Four posts carry a weighing conveyor up out of a sealed scale housing. Each sees about 25 N from the conveyor, and up to 30 N more when a pack sits right over it.

Measure heights from the top of the aluminium plate on which the post stands. That plate is 18 mm thick, with an M6 thread right through. A cross bar rests on the post at 34 mm, and its M6 screw reaches 15 mm down past that face. A rubber boot seals the post: its neck needs a 12 mm seat from 28 to 34 mm, and something to bear on from below. Under that, the boot's bore is 26 mm, and the post must never touch it, though the scale moves 0.3 mm.

An M8 nut, 13 mm across flats, sits 20 mm from the post's axis. The lid's underside is at 16 mm, and the lid goes on after the posts. Water reaches the top. 1200 a year.

Everything here is round about one axis, so I turn it from 15.875 mm bar. It is 304 because the top end gets wet.

The full diameter gives a broad, square foot on the plate, stays 5 mm clear of the boot's bore and clears the neighbouring nut by about 4.5 mm. At 28 mm it steps down to the 12 mm seat. The shoulder left over is 1.9 mm wide, and the boot's neck is clamped between it and the cross bar.

The M6 stud below is 15 mm long, so it doesn't come out under the 18 mm plate. A 2 mm relief at its root lets the foot seat fully. The thread in the top is 17 mm deep for a screw that enters 15.

Two flats, 13 mm apart, are milled over the lowest 8 mm. A spanner reaches them while the lid is still off.

CAD program (build123d, mm):

```python
"""Load post. Carries the weighing conveyor through the housing's lid; a boot is clamped between its shoulder and the cross bar"""

from itertools import pairwise
from build123d import *

Z = Vector(0, 0, 1)
SIDES = (1, -1)
PITCH = {3: 0.5, 4: 0.7, 5: 0.8, 6: 1, 8: 1.25, 10: 1.5, 16: 2}
DRILL_POINT, TAP_RUN = 0.3, 3  # a drill's cone in diameters; the hole beyond a thread in pitches
UNDERCUT_W, UNDERCUT_DEEP = {5: 1.5, 6: 2, 8: 2.5, 10: 3}, 0.75  # a stud's relief: its width, and its depth in pitches
SPACER_D = 15.875
LOAD_POST_L, LOAD_POST_STUD, LOAD_POST_THREAD, LOAD_POST_FLATS = 34, 15, 17, (13, 8)
BOOT_SEAT_D = 12
BOOT_SEAT_L = 6


def at(point, way, x_dir=None):
    """The place at a point whose z axis runs along way."""
    return Plane(origin=point, x_dir=x_dir, z_dir=way).location


def outline(plane, corners):
    """A closed sketch through corners (u, v) or (u, v, radius)."""
    points = [corner[:2] for corner in corners]
    if sum(a[0] * b[1] - a[1] * b[0] for a, b in pairwise(points + points[:1])) < 0:
        points.reverse()
    with BuildSketch(plane) as sketch:
        Polygon(*points, align=None)
        for u, v, *radius in corners:
            if radius:
                fillet(sketch.vertices().sort_by_distance((u, v, 0))[0], radius[0])
    return sketch.sketch


def block(xs, ys, zs, mode=Mode.ADD):
    """A box between two values on each axis."""
    with Locations((sum(xs) / 2, sum(ys) / 2, sum(zs) / 2)):
        Box(*(abs(b - a) for a, b in (xs, ys, zs)), mode=mode)


def turned(profile, mode=Mode.ADD):
    """Revolves a profile of (radius, z) about z."""
    revolve(outline(Plane.XZ, profile), Axis.Z, mode=mode)


def drill(points, face_way, diameter, depth):
    """Holes into the face that looks along face_way."""
    with Locations(*(at(point, face_way) for point in points)):
        Cylinder(diameter / 2, depth, align=(Align.CENTER, Align.CENTER, Align.MAX), mode=Mode.SUBTRACT)


def blind(points, face_way, diameter, depth):
    """Holes that end in the drill's point."""
    drill(points, face_way, diameter, depth)
    with Locations(*(at(Vector(point) - face_way * depth, -face_way) for point in points)):
        Cone(diameter / 2, 0, DRILL_POINT * diameter, align=(Align.CENTER, Align.CENTER, Align.MIN), mode=Mode.SUBTRACT)


def core(size):
    """The tap drill of a coarse thread."""
    return round(size - PITCH[size], 1)


def tap(points, face_way, size, depth):
    """Blind tapped holes, drilled deeper than the thread."""
    drill(points, face_way, size, depth)
    blind(points, face_way, core(size), depth + TAP_RUN * PITCH[size])


def stud_end(size, length):
    """The profile of a threaded end below z = 0, with its chamfer and relief."""
    r, deep, wide = size / 2, UNDERCUT_DEEP * PITCH[size], UNDERCUT_W[size]
    return [(0, -length), (r - deep, -length), (r, deep - length), (r, -wide), (r - deep, -wide), (r - deep, 0)]


def spanner_flats(flats, height, top):
    for side in SIDES:
        block((side * flats / 2, side * flats), (-flats, flats), (top - height, top), Mode.SUBTRACT)


r, seat, shoulder = SPACER_D / 2, BOOT_SEAT_D / 2, LOAD_POST_L - BOOT_SEAT_L
with BuildPart() as post:
    turned([*stud_end(6, LOAD_POST_STUD), (r, 0), (r, shoulder), (seat, shoulder), (seat, LOAD_POST_L - 0.5), (seat - 0.5, LOAD_POST_L), (0, LOAD_POST_L)])
    spanner_flats(*LOAD_POST_FLATS, LOAD_POST_FLATS[1])
    tap([(0, 0, LOAD_POST_L)], Z, 6, LOAD_POST_THREAD)

result = post.part
```
